Under an indoor robot hangs a laser scanner that watches the floor all round. Design the cover that closes the belly there, carries the scanner and shields it from knocks. Staff must get it out while the robot stands on its wheels.

Datum: x back, y right, z up from the floor.

- Belly: outer face z = 62, 4 mm thick. Opening 144 x 172 mm (x by y), corners R26, centred on x = -52.
- Hangers with M4 threads, open downward: (-90, ±75), ends at z = 66; (2, 0), end at z = 69.
- Scanner, 110 g, upside down, centred on (-52, 0): case 56 x 56, z = 64 to 84; drum 50 mm across, down to z = 42. Its two ears have their lower faces at z = 81, with M4 holes at y = ±34.
- It is blind anyway from 52 to 93 degrees either side of straight ahead, and within 6 degrees of straight back.

Make 50 a year.

The cover must come out forward under the belly, so I work from the drop. The heads of the screws on the scanner's ears reach about z = 86 and the belly's underside is at 62, which takes 24 mm. The guard's underside is at z = 37, so there is room for it over the floor.

The plate is 140 x 168 x 4 mm, with 2 mm of gap all round. The guard is a 90 mm disc, 4 mm thick, 1 mm under the drum. Its three legs stand where the scanner sees nothing: two of 20 mm, 72 degrees off the heading, and one of 6 mm at the tail. The wide ones cover about 36 of the 41 blind degrees.

Two 10 mm bosses with M4 inserts carry the scanner's ears. The rear hanger ends 3 mm higher, so a boss meets it, recessed from below for the screw's head. Three M4 screws hold everything.

Disc, legs and bosses in one piece would need slides in a mould. Printed in PA12 they need none.

The part in FreeCAD (millimetres):

```python
"""Belly hatch. Carries the floor scanner over a guard, and hangs on the three hangers, not on the belly. Three screws let it drop out of a standing robot."""

import FreeCAD as App
import Part
from FreeCAD import Vector

FLOOR_GAP = 62
WALL = 4
CLEAR = {3: 3.4, 4: 4.5, 5: 5.5, 6: 6.6, 8: 9.0}

BASE_Z = 149
FLOOR_SCANNER = (-52, 0)
SCANNER_Z = 84
BELLY_HATCH = (140, 168)
BELLY_HATCH_CORNER = 24
SCANNER_DROP = 80
REAR_SPACER = (2, 0)
GUARD_D, GUARD_Z, GUARD_LEG, GUARD_LEGS = 86, (37, 41), 12, {0: 6, 108: 20, -108: 20}  # each leg's bearing from the tail, and its width: they stand in the wheels' shadows
EAR, EAR_T = 6, 3
UNITS = {
    "Laser scanner": ((56, 56, 20), (-234, 0)),
    "Wheel driver": ((97, 138, 31), (-90, 0)),
}


def window(at, size, corner, grow=0):
    length, width = size[0] + 2 * grow, size[1] + 2 * grow
    body = Part.makeBox(length, width, WALL, Vector(at[0] - length / 2, at[1] - width / 2, FLOOR_GAP))
    return body.makeFillet(corner + grow, [e for e in body.Edges if e.BoundBox.ZLength > WALL / 2])


def ears(name, z, middle=None):
    size, place = UNITS[name]
    x, y = middle or place
    reach = size[1] / 2 + EAR
    return [Vector(x, y - reach, z), Vector(x, y + reach, z)]


SCANNER_SEATS = ears("Laser scanner", SCANNER_Z - EAR_T, FLOOR_SCANNER)
SPACER_FEET = ears("Wheel driver", BASE_Z - EAR_T) + [Vector(*REAR_SPACER, BASE_Z)]  # the front two hold the wheel driver too
BELLY_HATCH_SEATS = [foot - Vector(0, 0, SCANNER_DROP + WALL) for foot in SPACER_FEET]

(length, width, _), (low, high) = UNITS["Laser scanner"][0], GUARD_Z
DOWN = Vector(0, 0, -1)

guard = Part.makeCylinder(GUARD_D / 2 + 2, high - low, Vector(*FLOOR_SCANNER, low))
guard = guard.makeChamfer(2.5, [e for e in guard.Edges if e.BoundBox.ZMax < low + 0.1])

solids = [window(FLOOR_SCANNER, BELLY_HATCH, BELLY_HATCH_CORNER)]
for bearing, across in GUARD_LEGS.items():
    leg = Part.makeBox(GUARD_LEG, across, FLOOR_GAP - high, Vector(GUARD_D / 2 - GUARD_LEG, -across / 2, 0))
    leg.rotate(Vector(0, 0, 0), Vector(0, 0, 1), bearing)
    leg.translate(Vector(*FLOOR_SCANNER, high))
    solids.append(leg)
solids += [Part.makeCylinder(5, SCANNER_Z - EAR_T - FLOOR_GAP, seat, DOWN) for seat in SCANNER_SEATS]
solids.append(Part.makeCylinder(7.5, WALL + EAR_T, Vector(*REAR_SPACER, FLOOR_GAP)))

holes = [Part.makeCylinder(5 / 2, 10, seat, DOWN) for seat in SCANNER_SEATS]
holes.append(window(FLOOR_SCANNER, (length, width), 3, 0.5))
holes.append(Part.makeCylinder(4.5, EAR_T, Vector(*REAR_SPACER, FLOOR_GAP)))
holes += [Part.makeCylinder(CLEAR[4] / 2, WALL, seat) for seat in BELLY_HATCH_SEATS]

hatch = guard.multiFuse(solids).removeSplitter()
hatch = hatch.cut(holes).removeSplitter()

result = hatch
Part.show(result)
```
